Four of these keep a drone's sensor pod from swinging too far on its soft dampers, and hold it if the dampers tear.

Work along the pin's axis, which leans 35° from vertical, with z 0 at the outer face of the pod's skin. The skin is 2 mm thick and has a 9 mm hole, with a collar 3 mm high around it outside. Inside it there is room 18 mm across, down to z −16. Above, a bracket's flat boss faces the pod at z 12, with a 6 mm long M3 thread for a 25 mm button-head screw that comes from inside the pod. The pin is fixed to the boss and must not touch the pod at rest.

The pod may move 3.5 mm up or down before it is stopped sideways in the hole. It weighs 0.8 kg, and landings reach 12 g; one pin may have to take it all. Outdoor damp. 200 a year.

The travel fixes the shank. Moving 3.5 mm vertically shifts the hole sideways by 3.5 × sin 35° = 2 mm, so in a 9 mm hole the shank is 5 mm across.

The same movement shifts the pod 3.5 × cos 35° = 2.9 mm along the pin. I put the head 3 mm beyond the skin's inner face, so the shank stops the pod first and the head only catches it if the dampers fail. From the boss that makes a shank of 12 + 2 + 3 = 17 mm.

The head is 13 mm across and 1.5 mm thick. It can't pass the hole, and fits the room inside. One pin holding 0.8 × 12 × 9.81 = 94 N presses on a ring of 69 mm², or 1.4 MPa. Because the pin leans, 94 × sin 35° = 54 N also pushes it sideways, at most 17 mm from the boss. That bends the hollow shank with 0.92 N m, or 90 MPa, and 6061-T6 yields at 240 MPa or more.

A 3.2 mm bore takes the screw, which has 6.5 mm left for the thread. The pin is turned from aluminium 6061-T6, faced at both ends so that it clamps square, and anodised.

The part in FreeCAD (millimetres):

```python
"""Catch pin, standing on its head. Z 0 here lies 6.5 mm inside the outer face of the pod's skin."""

import FreeCAD as App
import Part
from FreeCAD import Vector

SPACER_BORE = 3.2
BALL_H = 12
SEAT_T = 2
CATCH_D = 5
CATCH_HEAD = (13, 1.5)
CATCH_LIFT = 3
CATCH_L = BALL_H + SEAT_T + CATCH_LIFT


def rod(d, z0, z1):
    """A cylinder along z."""
    return Part.makeCylinder(d / 2, z1 - z0, Vector(0, 0, z0))


d = CATCH_D
length = CATCH_L
head = CATCH_HEAD

sleeve = rod(head[0], 0, head[1])
sleeve = sleeve.fuse(rod(d, 0, head[1] + length))
sleeve = sleeve.cut(rod(SPACER_BORE, 0, head[1] + length))

result = sleeve.removeSplitter()
Part.show(result)
```
